- Keeps rain out of a robot's battery bay, between the edge of the deck and the lift-off hatch that laps over it.
- Datum: the middle of the deck's end edge.
- The hatch overlaps the deck by 22 mm. The deck is flat to 168 mm each side of the middle, then bends down by 64° with an outside radius of 15 mm. The hatch bends down over it with an inside radius of 4 mm, and a foam pad on each slope of the deck starts 2 mm below the bend.
- Spacers hold hatch and deck 4 mm apart. They are 10 mm in diameter and stand 140 mm each side of the middle, 11 mm in from the edge, with a screw through each.
- Two 6 mm locating pins stand on the same line, 110 mm each side of the middle.
- The hatch comes off for every battery service, and the seal must stay on the deck.
- Outdoors, with rain and washing down. 40 a year.

Two coated sheets are never quite flat, so the seal must give without much force. I use closed-cell foam 6 mm thick. The spacers stop the hatch at 4 mm, which squeezes the foam by a third whoever tightens the screws.

The strip is 328 × 22 mm. It fills the overlap's width and ends 4 mm short of the deck's bends, where it would lift.

The strip alone would leave both corners open to rain: 4 mm of flat, 17 mm of bend and 2 mm of slope, 23 mm in all, before the pad begins. The gap grows to 6.7 mm in the bend, so this foam wouldn't fill it even if the strip were longer. So a corner piece of the same foam, 22 mm wide, is glued to each end of the strip, round the bend and against the pad. Its top carries on the tops of strip and pad until they meet. That makes it 9.8 mm thick in the middle of the bend, and the hatch squeezes it by at least a quarter all the way round.

The spacer holes are 9.5 mm for 10 mm spacers, so the foam grips them and water can't pass round them. It can still follow a screw inside its spacer and down the thread, which goes right through the deck, so each screw needs a bonded sealing washer under its head. A washer 1 mm thick leaves 4 mm of the M5 × 12 screw in the deck. The screws belong to the hatch, so I ask its designer for both washers. More than 6 mm of foam remains on each side. The pin holes have 0.2 mm of play. The strip is laser-cut from sheet, which needs no die, and is glued to the deck. The corner pieces are cut to their curve by water jet, from 25 mm sheet split to 22 mm, since flat pieces so thick would pull themselves off the bend.

The part in build123d (millimetres):

```python
"""Hatch gasket, drawn where it lies in the robot: the middle of the deck's end edge is at (0, -186, 416), the deck runs from there toward +y, and z points up."""

from typing import NamedTuple
from build123d import *

DECK_Z = 416
DECK_T = 6
DECK_END = 186
DECK_HALF, SKIRT_HALF, SKIRT_Z = 178, 222, 324  # where the deck's flat and slope would meet, and the slope's foot
DECK_BEND_R = 15  # outside radius of the bend between them
PAD_FROM = 11  # the pad begins so far down the slope from where it would meet the flat
STRIP_HALF = 164
PAD_T, PAD_GAP = 6, 4  # closed-cell EPDM foam, squeezed by a third
HATCH_T = 3
HATCH_FROM = 164
HATCH_SPACER_D = 10
HATCH_Z = DECK_Z + PAD_GAP + HATCH_T
HATCH_PIN_D = 6
HATCH_PIN_L = 14
HATCH_PIN_AT = (110, -175)
HEADS = {
    "ISO4762": {3: (5.5, 3, 2.5), 4: (7, 4, 3), 5: (8.5, 5, 4), 6: (10, 6, 5), 8: (13, 8, 6), 10: (16, 10, 8)},
    "ISO7380": {3: (5.7, 1.65, 2), 4: (7.6, 2.2, 2.5), 5: (9.5, 2.75, 3), 6: (10.5, 3.3, 4), 8: (14, 4.4, 5), 10: (17.5, 5.5, 6)},
    "ISO10642": {4: (8.96, 2.48, 2.5), 5: (11.2, 3.1, 3), 6: (13.44, 3.72, 4), 8: (17.92, 4.96, 5), 10: (22.4, 6.2, 6)},
    "ISO4026": {3: (3, 0, 1.5), 5: (5, 0, 2.5), 6: (6, 0, 3), 8: (8, 0, 4)},
    "ISO4017": {12: (18, 7.5, 18)},
}
CAP, BUTTON, SUNK, GRUB, HEXAGON = HEADS
BELOW = (Align.CENTER, Align.CENTER, Align.MAX)
CUT, HERE, BOTH = Mode.SUBTRACT, Location(), (1, -1)


def bore(places, d, depth, mode=CUT):
    """Round holes from each place down its -z."""
    with Locations(*places):
        Cylinder(d / 2, depth, align=BELOW, mode=mode)


def block(xs, ys, zs, mode=Mode.ADD):
    with Locations([tuple(sum(span) / 2 for span in (xs, ys, zs))]):
        Box(*(abs(b - a) for a, b in (xs, ys, zs)), mode=mode)


class Screws(NamedTuple):
    """A set of screws: each place is the middle of a head's seat in its link, and frames are the links that have the set."""
    name: str
    kind: str
    d: int
    length: float
    grip: float
    places: list
    frames: list


ENDS = [HERE, Rot(0, 0, 180)]
HATCH_PINS = [Pos(side * HATCH_PIN_AT[0], HATCH_PIN_AT[1], DECK_Z - DECK_T + HATCH_PIN_L) for side in BOTH]
HATCH_SCREWS = Screws("Hatch screw", BUTTON, 5, 12, HATCH_Z - DECK_Z, [Pos(i * 140, -175, HATCH_Z) for i in BOTH], ENDS)

SLOPE = Vector(SKIRT_HALF - DECK_HALF, SKIRT_Z - DECK_Z).normalized()
MITRE = (1 - SLOPE.X) / -SLOPE.Y  # tangent of half the bend's angle


def on_slope(down, lift=0):
    """A point (x, z) so far down the deck's slope, and lifted off it."""
    return DECK_HALF + down * SLOPE.X - lift * SLOPE.Y, DECK_Z + down * SLOPE.Y + lift * SLOPE.X


# A corner piece's outline: the deck's bend, and the rest by way of pad, top and strip
BEND = [(DECK_HALF - DECK_BEND_R * MITRE, DECK_Z), on_slope(DECK_BEND_R * MITRE)]
CORNER = [BEND[1], on_slope(PAD_FROM), on_slope(PAD_FROM, PAD_T), on_slope(-PAD_T * MITRE, PAD_T), (STRIP_HALF, DECK_Z + PAD_T), (STRIP_HALF, DECK_Z), BEND[0]]

with BuildPart() as p:
    block((-STRIP_HALF, STRIP_HALF), (-DECK_END, -HATCH_FROM), (DECK_Z, DECK_Z + PAD_T))
    for side in BOTH:  # the corner pieces, glued to the strip's ends
        bend, rest = ([(side * x, z) for x, z in points] for points in (BEND, CORNER))
        with BuildSketch(Plane.XZ.offset(HATCH_FROM)):
            with BuildLine():
                TangentArc(*bend, tangent=(side, 0))
                Polyline(*rest)
            make_face()
        extrude(amount=DECK_END - HATCH_FROM)
    bore(HATCH_SCREWS.places, HATCH_SPACER_D - 0.5, HATCH_SCREWS.grip)
    bore(HATCH_PINS, HATCH_PIN_D + 0.2, HATCH_PIN_L)

result = p.part
```
